This part closes an air chamber in a pneumatic glove's manifold and connects the supply hose to it.

All positions are from the centre of the chamber's rim, x toward the hose:
- The ABS chamber is 52 by 9 mm outside and 49 by 6 mm inside, with 1.5 mm inner corners. Its rim carries a 0.3 mm ridge for ultrasonic welding.
- The hose is soft polyurethane, 7 mm outside and 4 mm bore. It is pushed on at the centre and leaves through the case's back wall at x = 18.9 mm.
- Four ribs in the case form the rest for this part at x = 1.5 mm. They stand 16.5 mm either side of centre, from 3.4 mm above and below the centre line outward.
- The case is 57.3 by 12.3 mm inside at this point.

It must locate itself on the chamber before welding, and hold -0.6 to +1.4 bar. The hose feeds five outlets of 1.4 mm bore. We need 20,000 a year.

The chamber is ABS and will be welded, so the lid is ABS too. It is injection-moulded.

The plate is 56.8 by 11.8 mm and fills the case with about 0.25 mm to spare on each side. It overhangs the chamber by 1.4 mm above and below, which gives the ribs 2.5 mm to bear on. Its 1.5 mm thickness reaches exactly to them.

A tongue ring, 48.6 by 5.6 mm, 1 mm thick and 1.5 mm deep, drops into the chamber with 0.2 mm of play. It locates the lid, and the gap takes molten plastic from the weld.

The hose barb is 10 mm long with a 5 mm crest, a quarter wider than the hose's bore. Its 3.6 mm nose leads in. It ends at x = 11.5 mm, well inside the case.

The passage narrows from 2.6 to about 2.4 mm. Its 4.4 mm² is a little over half the area of the five outlets together, as the barb's nose needs its wall. Two slides part along the barb so that the crest releases.

The model, in CadQuery:

```python
"""Gallery lid."""

from math import radians, tan
import cadquery as cq

DRAFT = 0.6
LEAN = tan(radians(DRAFT))


class Air:
    def __init__(self, shank, crest, nose, length, passage):
        self.shank = shank
        self.crest = crest
        self.nose = nose
        self.length = length
        self.passage = passage


HOSE = Air(4.7, 5, 3.6, 10, 2.6)
MANIFOLD_R = 5.5
MANIFOLD_WALL = 1.6
GALLERY_X, GALLERY_L, GALLERY_W, GALLERY_H, GALLERY_WALL = -7, 7, 52, 9, 1.5
LID_W, LID_H, LID_T, TONGUE_L = 56.8, 11.8, 1.5, 1.5
FIT_GAP = 0.2


def barb_outline(air, root=0):
    """The outside of a hose barb along x, from its root to its tip."""
    ridge, tip = root + 0.45 * air.length, root + air.length
    return [(root, air.shank / 2 + (ridge - root) * LEAN), (ridge - 0.3, air.shank / 2), (ridge, air.crest / 2),
            (tip - (air.shank - air.nose), air.shank / 2), (tip, air.nose / 2)]


def barb(air, sunk=0.5):
    outline = barb_outline(air)
    return (
        cq.Workplane("XY")
        .polyline([(-sunk, 0), (-sunk, outline[0][1] + sunk * LEAN), *outline[1:], (air.length, 0)])
        .close()
        .revolve(360, (0, 0, 0), (1, 0, 0))
    )


def passage(air, wall):
    """The way through a barb and the wall behind it, widest at the barb's tip."""
    length = air.length + wall
    cone = cq.Solid.makeCone(
        air.passage / 2, air.passage / 2 - length * LEAN, length,
        pnt=cq.Vector(air.length, 0, 0), dir=cq.Vector(-1, 0, 0),
    )
    return cq.Workplane(obj=cone)


LID_X = GALLERY_X + GALLERY_L

tongue_w, tongue_h = GALLERY_W - 2 * (GALLERY_WALL + FIT_GAP), GALLERY_H - 2 * (GALLERY_WALL + FIT_GAP)

plate = (
    cq.Workplane("YZ", origin=(LID_X, 0, 0))
    .rect(LID_W, LID_H)
    .extrude(LID_T)
    .edges("|X")
    .fillet(MANIFOLD_R - MANIFOLD_WALL)
)
tongue = (
    cq.Workplane("YZ", origin=(LID_X, 0, 0))
    .rect(tongue_w, tongue_h)
    .extrude(-TONGUE_L)
    .edges("|X")
    .fillet(1.5)
)
hollow = (
    cq.Workplane("YZ", origin=(LID_X, 0, 0))
    .rect(tongue_w - 2, tongue_h - 2)
    .extrude(-TONGUE_L)
    .edges("|X")
    .fillet(0.5)
)

result = (
    plate
    .union(tongue.cut(hollow))
    .union(barb(HOSE).translate((LID_X + LID_T, 0, 0)))
    .cut(passage(HOSE, 2 * LID_T).translate((LID_X + LID_T, 0, 0)))
)
```
